A circuit breaker is pushed onto the busbars of a meter cabinet. In each pole, a springy contact must grip one bar by its two edges.

Depths are measured back from the conductor face on which the contact is mounted, heights from the bar's centreline.

- The bar is 12 mm high. Its front is at depth 5.5 mm, its back at 10.5 or 15.5 mm, and both thicknesses must fit. On the thinner bar it should also snap in behind.
- One 2.5 mm rivet on the centreline holds it.
- The housing's back wall, at depths 3 to 5.5 mm, has two slots 10.9 mm wide, from 6.1 to 10 mm above and below the centreline.
- It must end before depth 18.2 mm.
- Pushing on may take 50 N a pole, greased. A bar may be 0.5 mm out of line.
- It carries up to 35 A, and a 25 kA prospective fault until the breaker limits it.
- -25 to 55 °C; 180,000 a year.

Contact and spring are one piece here, so the metal must conduct and also stay elastic at high stress. Beryllium copper does; plain copper would stay bent.

A strip 10.5 x 0.7 mm forms a base with two legs. They narrow to a throat of 9.5 mm, so a 12 mm bar spreads each by about 1.2 mm. I estimate 42 N a leg. Where the flat base ends, that gives 42 N x 11.5 mm / 0.86 mm³ = 560 MPa, and about 790 MPa with the bar 0.5 mm out of line, so the strip must be ordered with a yield strength above 800 MPa.

The throat is at depth 11.9 mm, behind the thin bar's back at 10.5 mm, so the legs snap in there. On the thick bar they press on its edges. The tips flare to 13.3 mm to catch the bar. With greased friction of 0.15, pushing on takes about 2 x 42 x (0.33 + 0.15) / 0.95 = 42 N.

The strip is bought hardened, so it is bent to two thicknesses inside. Silver plating keeps the contact resistance low. The fault current is to be tested.

CAD program (CadQuery, mm):

```python
"""Busbar jaw. Grips the edges of a 12 mm busbar of DIN 43870-2 and snaps behind the thinner bar; its wings spring with its legs. Greased.

The conductor face, depth 0, is at y = 43, and depth grows with y; the bar's centreline is at z = 0.
"""

import cadquery as cq

PLAY = 0.1
STRIP = 1.5
JAW_T = 0.7
JAW_W = 10.5
RISER_Y = 42.25
JAW_Y = RISER_Y + (STRIP + JAW_T) / 2
JAW_RIVET = 2.5
JAW_LEG = [(JAW_Y, 2.9), (44.3, 9.6), (54.8, 5), (60.8, 7)]
JAW = [*[(y, -z) for y, z in JAW_LEG[::-1]], *JAW_LEG]


def strip(line, thickness, x0, x1, bend=1):
    """A strip along a centre line, bent with an inside radius of bend x thickness."""
    points = [cq.Vector(y, z, 0) for y, z in line]
    runs = [(b - a).normalized() for a, b in zip(points, points[1:])]
    normals = [cq.Vector(-run.y, run.x, 0) for run in runs]

    # Both faces of the strip, with sharp corners
    left, right = [], []
    for point, m, n in zip(points, [normals[0], *normals], [*normals, normals[-1]]):
        mitre = (m + n) * (thickness / 2 / (1 + m.dot(n)))
        left.append(point + mitre)
        right.append(point - mitre)
    outline = [(p.x, p.y) for p in left + right[::-1]]
    part = cq.Workplane("YZ", origin=(x0, 0, 0)).polyline(outline).close().extrude(x1 - x0)

    # Bends
    for i in range(1, len(points) - 1):
        turns_left = runs[i - 1].cross(runs[i]).z > 0
        inner, outer = (left[i], right[i]) if turns_left else (right[i], left[i])
        for corner, radius in ((inner, bend * thickness), (outer, (bend + 1) * thickness)):
            middle = ((x0 + x1) / 2, corner.x, corner.y)
            part = part.edges("|X").edges(cq.selectors.NearestToPointSelector(middle)).fillet(radius)
    return part


rivet_hole = (
    cq.Workplane("XZ", origin=(0, JAW_Y, 0))
    .circle((JAW_RIVET + PLAY) / 2)
    .extrude(JAW_T, both=True)
)
jaw = strip(JAW, JAW_T, -JAW_W / 2, JAW_W / 2, bend=2).cut(rivet_hole)

result = jaw
```
